Each drive wheel of our service robot hangs on a rocking arm. This part ends the arm's upward swing and ties two chassis plates together.

Datum: top of the lower plate, on the part's axis.
- The upper plate's underside is at 113 mm. Both plates have a 6.6 mm hole on the axis.
- The arm's nose surrounds the axis with a 22 mm hole. Its pivot lies 146 mm away and 56.5 mm up, and it swings 4 degrees each way. The hole shifts sideways by up to 3.4 mm.
- At the top of the swing the nose's upper face lies level at 43 mm. There it must meet a bonded rubber washer, 32 mm outside, 12 mm bore, 3 mm thick, which this part carries.
- A second washer of the same size is bonded to the lower plate, round the axis, and ends the downward swing. The part stands in its 12 mm bore.
- The nose pushes up with 270 N, and three times that in a knock.

The part goes in from above when the arm is already in place. Dry, indoors. 120 a year.

The part has to be slim where the nose passes and broad where it stops, so I turn it from 32 mm aluminium bar in 6061-T6.

The lower 46 mm is a 12 mm shank. In the 22 mm hole it has 5 mm all round; the swing uses 3.4, which leaves 1.6. The shank also fits the washer's bore.

Above it the post keeps the full 32 mm for 67 mm. The step at 46 mm is the washer's seat: 46 less 3 of rubber gives the 43 mm at which the nose must stop. A knock of 810 N is shared by both plates; even if the shank took all of it, its 85 mm² beside the thread would see only 10 MPa.

Both ends are faced to 113 mm and tapped M6, 14 mm deep, for a screw through each plate. The thread leaves 3 mm of wall in the shank. With the broad part on top, the post drops in from above.

The model, in CadQuery:

```python
"""Buffer post. Its shank passes through the carrier's nose, between the two buffers that end the rocker's swing."""

import cadquery as cq

PLATE = 6  # chassis plates
FLOOR_Z, MID_Z = 96, 215  # undersides of the plates
TAP_DEPTH, DRILL_DEPTH = 14, 18
BUFFER = (32, 3)
BUFFER_SHOULDER_Z = 148
BUFFER_SHANK_D = 12
FLOOR_TOP = FLOOR_Z + PLATE


def blind_hole(body, face, thread, tapped=TAP_DEPTH, drilled=DRILL_DEPTH):
    """Tapped hole with the tap drill's run below it."""
    core = {3: 2.5, 4: 3.3, 6: 5, 8: 6.8}[thread]
    return body.faces(face).workplane(origin=(0, 0, 0)).cboreHole(core, thread, tapped, drilled)


height, shoulder = MID_Z - FLOOR_TOP, BUFFER_SHOULDER_Z - FLOOR_TOP
part = (
    cq.Workplane("XY")
    .circle(BUFFER_SHANK_D / 2)
    .extrude(shoulder)
    .faces(">Z")
    .workplane()
    .circle(BUFFER[0] / 2)
    .extrude(height - shoulder)
)
part = part.faces("<Z or >Z").edges().chamfer(0.5)
part = blind_hole(part, "<Z", 6)
part = blind_hole(part, ">Z", 6)

result = part
```
